The cabinet's front has a lower and an upper rail of 50 mm square steel tube, 670 mm apart. An upright is needed between them at mid-span, flush with their front faces. It props the upper rail under the table and carries a sheet-metal door, 519 mm wide and 5 kg, on its left.

From the upright's middle, the door's two hinges have their M5 screws 13 mm to the left, at heights of ±174 and ±204 mm. The hinge leaves must lie flat on the front face. Somebody may lean on the open door's edge with 200 N. The frame's earth wire needs an M5 point on the rear face, near the top. The frame is welded and coated as one; 20 are built a year.

The rails' own 50 by 3 mm tube, sawn to 670 mm and welded in, comes out flush at the front without any fitting.

Strength is no issue. 200 N at the door's edge gives 200 × 519 / 378 = 275 N at each hinge. That bends the post with about 23 N m, or 3 MPa.

The wall matters more for the threads: 3 mm holds fewer than four turns of M5. So each screw gets a steel rivet nut in a 7 mm hole. The holes are countersunk to 9 mm, which sinks the nuts' heads flush and lets the hinge leaves lie flat. A fifth nut in the rear face, 280 mm above the middle, takes the earth wire. Paint would insulate it there, so this hole and the steel round it, 20 mm across, are masked before the frame is coated, and the nut is set afterwards. The steel left bare is greased against rust once the wire is on.

The part in build123d (millimetres):

```python
"""Centre post."""

import math
from collections import namedtuple
from functools import cache
from build123d import *

PITCH = {2.5: 0.45, 3: 0.5, 4: 0.7, 5: 0.8, 6: 1, 8: 1.25, 10: 1.5, 12: 1.75, 16: 1.5}
CORE = {2.5: 2.05, 3: 2.5, 4: 3.3, 5: 4.2, 6: 5, 8: 6.8, 10: 8.5, 12: 10.2, 16: 14.5}
DRILL_POINT = 118
TAP_RUN_OUT = 2.5  # pitches of core hole under a thread
REAM_STOCK, REAM_RUN_OUT = 0.15, 0.6
LEAD_IN = 0.5
Cut = namedtuple("Cut", "kind mouths d depth", defaults=(0, 0))
HIGH = (Align.CENTER, Align.CENTER, Align.MAX)


def at(way, level, spots=((0, 0),)):
    """Planes that look along way ("+X" to "-Z") at that level, through spots given in the two other coordinates."""
    k, sign = "XYZ".index(way[1]), int(way[0] + "1")
    normal = [sign * (i == k) for i in range(3)]
    return [Plane((*s[:k], level, *s[k:]), x_dir=(0, 1, 0) if k == 0 else (1, 0, 0), z_dir=normal) for s in spots]


def grid(us, vs):
    return [(u, v) for u in us for v in vs]


def both(size, middle=0):
    return (middle - size, middle + size)


def outline(points, plane=Plane.XY):
    """A closed sketch through (u, v) or (u, v, corner radius)."""
    with BuildSketch(plane) as sketch:
        Polygon(*[p[:2] for p in points], align=None)
        for u, v, radius in (p for p in points if len(p) > 2):
            fillet(sketch.vertices().sort_by_distance((u, v, 0))[0], radius)
    return sketch.sketch


def rounded(length, width, radius, plane):
    with BuildSketch(plane) as sketch:
        RectangleRounded(length, width, radius)
    return sketch.sketch


def arc_slot(radius, width, start, sweep):
    with BuildSketch() as sketch:
        with BuildLine(mode=Mode.PRIVATE):
            middle = CenterArc((0, 0), radius, start, sweep)
        SlotArc(middle, width)
    return sketch.sketch


def spin(profile, plane=Plane.XY, mode=Mode.ADD):
    """Revolves a profile of (radius, height) about the plane's z."""
    upright = Plane(plane.origin, x_dir=plane.x_dir, z_dir=-plane.y_dir)
    revolve(outline(profile, upright), Axis(plane.origin, plane.z_dir), mode=mode)


def block(xs, ys, zs, mode=Mode.ADD):
    with Locations((min(xs), min(ys), min(zs))):
        Box(*(abs(b - a) for a, b in (xs, ys, zs)), align=Align.MIN, mode=mode)


@cache
def cutter(kind, d, depth):
    """The room that one feature takes, under a mouth at z = 0."""
    def drilled(size, deep):
        return [(size / 2, -deep), (0, -deep - size / 2 / math.tan(math.radians(DRILL_POINT / 2)))]

    with BuildPart() as room:
        if kind == "groove":
            extrude(arc_slot(*d), amount=-depth)
        elif kind == "flats":
            Cylinder(d[0] / 2, depth, align=HIGH)
            block(both(d[1] / 2), both(d[0]), (0, -depth), Mode.INTERSECT)
        elif kind == "notch":
            Cylinder(d[0] / 2, depth, align=HIGH)
            block(both(d[1] / 2), (0, d[2] - d[0] / 2), (0, -depth))
        elif isinstance(d, tuple):
            extrude(rounded(*d, Plane.XY), amount=-depth)
        elif kind == "hole":
            spin([(0, 0), (d / 2, 0), *drilled(d, depth)])
        elif kind == "tap":
            spin([(0, 0), (d / 2, 0), (d / 2, -depth), (CORE[d] / 2, -depth), *drilled(CORE[d], depth + TAP_RUN_OUT * PITCH[d])])
        elif kind == "ream":
            spin([(0, 0), (d / 2, 0), (d / 2, -depth - REAM_RUN_OUT), *drilled(d - REAM_STOCK, depth + REAM_RUN_OUT)])
        elif kind == "sink":
            spin([(0, d / 2), (d / 2, d / 2), (d / 2, 0), (0, -d / 2)])
        elif kind == "seat":
            spin([(0, 0), (d / 2 + LEAD_IN, 0), (d / 2, -LEAD_IN), (d / 2, -depth), (0, -depth)])
        else:
            Cylinder(d / 2, depth, align=HIGH)
    return room.part


def machine(cuts):
    """Takes the machined features out of the part being built."""
    for cut in cuts:
        if cut.kind == "face":
            split(bisect_by=cut.mouths[0], keep=Keep.BOTTOM)
        else:
            with Locations(*cut.mouths):
                add(cutter(cut.kind, cut.d, cut.depth), mode=Mode.SUBTRACT)


RIVET_NUT_HOLE = 7
RIVET_NUT_HEAD = 9


def rivet_nut_holes(mouths, wall):
    return [Cut("hole", mouths, RIVET_NUT_HOLE, wall + 0.5), Cut("sink", mouths, RIVET_NUT_HEAD)]


SQUARE, SQUARE_WALL, SQUARE_R = 50, 3, 5
RAIL_LOW, FRAME_TOP = 80, 850
OPENING = (RAIL_LOW + SQUARE, FRAME_TOP - SQUARE)
OPENING_H = OPENING[1] - OPENING[0]
HINGE_Z = 189
HINGE_HOLE_X = 13.5
HINGE_HOLE_Z = 15
HINGE_GAP = 1.5
HINGE_SPOTS = [z + dz for z in both(HINGE_Z) for dz in both(HINGE_HOLE_Z)]
HINGE_ON_TUBE = SQUARE / 2 + HINGE_GAP - HINGE_HOLE_X
EARTH_Z = 280  # earth points, over the middle of the opening
# The earth point's hole, and the rear face 20 across round it, are masked from the coat; its nut is set afterwards
CENTRE_POST_CUTS = rivet_nut_holes(at("-Y", -SQUARE / 2, grid([-HINGE_ON_TUBE], HINGE_SPOTS)) + at("+Y", SQUARE / 2, [(0, EARTH_Z)]), SQUARE_WALL)
axis = "Z"
length = OPENING_H
cuts = CENTRE_POST_CUTS

with BuildPart() as tube:
    with BuildSketch(at("+" + axis, 0)[0]):
        RectangleRounded(SQUARE, SQUARE, SQUARE_R)
        RectangleRounded(SQUARE - 2 * SQUARE_WALL, SQUARE - 2 * SQUARE_WALL, SQUARE_R - SQUARE_WALL, mode=Mode.SUBTRACT)
    extrude(amount=length / 2, both=True)
    machine(cuts)

result = tube.part
```
